Water container for a mopping robot, lifted out by hand and filled at the tap. Positions are from the robot's centre at floor level: x left, y rearward, z up, in mm.

1. Hold at least 150 ml.
2. Stand on ribs at z 28, in a bay that spans x ±84.8, from y 116.7 back to a radius of 158.8. The bay's walls taper slightly inward toward the bottom.
3. Carry a bought slit valve at (-55, 130). It needs an 8 mm hole in a floor 2.2 thick, and a fixed spigot opens it from below.
4. Take a separate top at z 76, joined for good and watertight. Its finger pockets hang into the water and use up about 14 ml.
5. Survive a fall from the sink, and let the owner see the water.

60,000 are needed a year.

The bay's shape is the quickest way to the volume, so the tank follows it: 168 mm wide, flat in front and curved behind to a radius of 158 mm. With 2.2 mm walls, the inside measures about 4,600 mm² by 45.8 mm, or 210 ml. Less the finger pockets, some 195 ml remain.

I mould it in clear PC, which shows the water and stands a knock better than acrylic. It also welds ultrasonically to a PC top, so the joint needs no seal. On a flat rim, with no ridge to melt first, such a weld can't be trusted to be watertight. So the rim has a ridge along its middle, all the way round, 0.5 mm high and 0.6 mm wide at its foot. It melts in the weld, and the top sinks onto the rim at z 76. The valve fixes the floor at 2.2 mm, and I keep the walls the same so that the part cools evenly.

The tank is open at the top and narrows downward by 0.6 degrees. That draft frees it from the mould, and it also makes the tank drop easily into its bay. The corners of the outline are rounded by 4 mm. The inner edge between floor and walls has a radius of 1 mm all round. PC tends to crack from a notch, and with a sharp edge there the tank may not survive its fall. The only hole is the valve's, and it lies in the direction of draw, so the mould needs no slides.

The model, in build123d:

```python
"""Tank."""

import math
from build123d import *

LEAN = math.tan(math.radians(0.6))  # draft of moulded walls
TANK_HALF = 84
TANK_Y = 117.5
TANK_R = 158
TANK_Z = (28, 76)
TANK_WALL = 2.2
FLOOR_R = 1  # inner edge between floor and walls, against cracks
RIDGE_H, RIDGE_FOOT, RIDGE_TIP = 0.5, 0.6, 0.1  # height and widths of the rim's ridge, which melts when the top is welded on
VALVE = (-55, 130)


def polar(radius, angle, centre=(0, 0)):
    return centre[0] + radius * math.cos(math.radians(angle)), centre[1] + radius * math.sin(math.radians(angle))


def bow(radius, start, end, blend=0, lead=2):
    """Corners of an arc about the origin, anticlockwise; its last degrees are straight, to leave room for blends."""
    count = math.ceil((end - start) / 90)
    step, tip = (end - start - 2 * lead) / count, radius / math.cos(math.radians(lead))
    middle = [(*polar(radius / math.cos(math.radians(step / 2)), start + lead + (k + 0.5) * step), radius) for k in range(count)]
    return [(*polar(tip, start), blend), *middle, (*polar(tip, end), blend)]


def contour(corners, z=0, grow=0):
    """The closed wire through the corners at height z, moved outward by grow."""
    points = [Vector(c[0], c[1], z) for c in corners]
    hand = math.copysign(1, sum(a.cross(b).Z for a, b in zip(points, points[1:] + points[:1])))
    bends = []
    for k, (point, corner) in enumerate(zip(points, corners)):
        into, out = (point - points[k - 1]).normalized(), (points[(k + 1) % len(points)] - point).normalized()
        turn = math.atan2(into.cross(out).Z, into.dot(out))
        point += (into + out).normalized().cross(Vector(0, 0, hand)) * (grow / math.cos(turn / 2))
        radius = max(corner[2] + grow * hand * math.copysign(1, turn), 0.2) if len(corner) > 2 and corner[2] else 0
        reach = radius * math.tan(abs(turn) / 2)
        bends.append((point - into * reach, point + (out - into).normalized() * radius * (1 / math.cos(turn / 2) - 1), point + out * reach))
    edges = []
    for (start, middle, end), following in zip(bends, bends[1:] + bends[:1]):
        if (end - start).length > 1e-6:
            edges.append(Edge.make_three_point_arc(start, middle, end))
        if (following[0] - end).length > 1e-6:
            edges.append(Edge.make_line(end, following[0]))
    return Wire(edges)


def prism(corners, z0, z1, grow=0, lean=LEAN):
    drafted = Solid.make_loft([contour(corners, z0, grow), contour(corners, z1, grow - lean * abs(z1 - z0))], ruled=True)
    flat = lambda face: Face(Wire.make_polygon([edge.position_at(0) for edge in face.outer_wire().order_edges()]))
    return Solid(Shell([flat(face) if face.geom_type == GeomType.BSPLINE and face.is_planar else face for face in drafted.faces()]))


def rod(x, y, d, z0, z1):
    return Solid.make_cylinder(d / 2, abs(z1 - z0), Plane((x, y, min(z0, z1))))


def cut(*solids):
    add(list(solids), mode=Mode.SUBTRACT)


def tank_outline():
    corner = math.degrees(math.acos(TANK_HALF / TANK_R))
    return [(-TANK_HALF, TANK_Y, 4), (TANK_HALF, TANK_Y, 4), *bow(TANK_R, corner, 180 - corner, 4)]


low, high = TANK_Z
floor, slope = low + TANK_WALL, (RIDGE_FOOT - RIDGE_TIP) / 2 / RIDGE_H
with BuildPart() as tank:
    add(prism(tank_outline(), high, low))
    cut(prism(tank_outline(), high, floor, -TANK_WALL))
    fillet(tank.edges().filter_by_position(Axis.Z, floor - 0.1, floor + 0.1), FLOOR_R)
    cut(rod(*VALVE, 8, low, high))
    add(prism(tank_outline(), high, high + RIDGE_H, (RIDGE_FOOT - TANK_WALL) / 2, slope)
        - prism(tank_outline(), high, high + RIDGE_H, -(RIDGE_FOOT + TANK_WALL) / 2, -slope))

result = tank.part
```
